The rover's middle wheels have their gearmotor inside, and this piece is the fixed axle round it. Measure from the wheel's mid-plane, outboard positive. The motor's face is at +18 mm. It has a 36 mm gearbox, a 22 mm pilot 2 mm high and four M3 threads on a 28 mm circle; it goes in from inboard and runs warm.

The wheel turns on a bearing of 45 x 58 x 7 mm, whose inboard face is at -40 mm and which must slide off by hand. Past it, the wheel's opening is 55 mm, and a turning drive piece, 19.6 mm across its corners, starts at +23 mm. The fork leg's face is at -80 mm, with a 37 mm bore and four M4 clearance holes on a 46 mm circle. A guard's 36.95 mm spigot comes through the leg and 3 mm into the axle's bore, and centres the two. Loads: 320 N across the bearing, 100 N along it and 12 N m from the motor. Two a year.

The motor has to pass through a 45 mm bearing, and that sets the walls. A 37 mm bore clears the gearbox and leaves 4 mm under the bearing, then 2.5 mm where only the motor hangs. The loads are small for such a tube: 320 N, 43.5 mm from the leg, is 14 N m. Aluminium also leads the motor's heat to the leg, so I turn it from 6061 bar.

A 4 mm end wall takes the motor's pilot and its four M3 screws. At 12 N m each carries about 210 N. The wall ends at +22 mm, 1 mm short of the drive piece. The screws' button heads, 5.7 mm across and 1.65 mm high, reach past that, but lie 1.3 mm outside its corners.

The inner ring stands still under a steady load, so its seat is 44.98 mm, a sliding fit, against a 48 mm shoulder. At the leg, a 54 mm flange, 14 mm thick, gives four M4 threads 10 mm of depth.

The model, in build123d:

```python
"""Motor cup. The middle wheel's fixed axle, with the gearmotor inside."""

import math
from build123d import *

PITCH = {2: 0.4, 2.5: 0.45, 3: 0.5, 4: 0.7, 5: 0.8, 6: 1.0, 8: 1.25, 10: 1.5, 12: 1.75}  # ISO metric coarse
CLEAR = {2: 2.4, 2.5: 2.9, 3: 3.4, 4: 4.5, 5: 5.5, 6: 6.6, 8: 9.0}  # ISO 273 medium
BEARINGS = {"6901": (12, 24, 6, 15.8), "6902": (15, 28, 7, 19.2), "6809": (45, 58, 7, 48.5),  # bore, outside, width, inner ring
            "6001": (12, 28, 8, 17.1), "7202": (15, 35, 11, 22), "6004": (20, 42, 12, 27)}
LEAD_IN = 0.5
CUP_JOURNAL = 44.98
TYRE_W = 80
MOTOR_PILOT = 22
MOTOR_PCD = 28
MOTOR_WALL = 4
CUP_FACE, CUP_D, CUP_BORE, CUP_FLANGE_D, CUP_FLANGE_T, CUP_PCD, CUP_THREAD = 18, 42, 37, 54, 14, 46, 10
MIDDLE_INNER = 80  # the inner leg's face, inboard of the wheel's centre
Z = Vector(0, 0, 1)
UP = (Align.CENTER, Align.CENTER, Align.MIN)


def circle_of(pcd, count=4, start=45):
    return [(pcd / 2 * math.cos(a), pcd / 2 * math.sin(a)) for a in (math.radians(start + k * 360 / count) for k in range(count))]


def level(points, z):
    return [Vector(x, y, z) for x, y in points]


def bore(points, way, d, depth, lead_in=0):
    """Holes that start at the points and run along way."""
    with Locations(*[Plane(p, z_dir=way) for p in points]):
        Cylinder(d / 2, depth, align=UP, mode=Mode.SUBTRACT)
        if lead_in:
            Cone(d / 2 + lead_in, d / 2, lead_in, align=UP, mode=Mode.SUBTRACT)


def tapped(points, way, d, depth):
    """Blind threads, drilled three pitches deeper."""
    bore(points, way, d, depth)
    bore(points, way, d - PITCH[d], depth + 3 * PITCH[d])


def turned(outline, mode=Mode.ADD):
    """A body of revolution about z from (diameter, z) points."""
    with BuildSketch(Plane.XZ) as half:
        Polygon(*[(d / 2, z) for d, z in outline], align=None)
    revolve(half.sketch, Axis.Z, mode=mode)


back, front, shoulder = -MIDDLE_INNER, CUP_FACE + MOTOR_WALL, -TYRE_W / 2
journal, collar = shoulder + BEARINGS["6809"][2] + 1, BEARINGS["6809"][0] + 3
with BuildPart() as cup:
    turned([(0, back), (CUP_FLANGE_D, back), (CUP_FLANGE_D, back + CUP_FLANGE_T), (collar, back + CUP_FLANGE_T), (collar, shoulder), (CUP_JOURNAL, shoulder),
            (CUP_JOURNAL, journal), (CUP_D, journal + 3), (CUP_D, front - 1), (CUP_D - 2, front), (0, front)])
    bore([(0, 0, back)], Z, CUP_BORE, CUP_FACE - back, LEAD_IN)
    bore([(0, 0, front)], -Z, MOTOR_PILOT, MOTOR_WALL)
    bore(level(circle_of(MOTOR_PCD), front), -Z, CLEAR[3], MOTOR_WALL)
    tapped(level(circle_of(CUP_PCD), back), Z, 4, CUP_THREAD)

result = cup.part
```
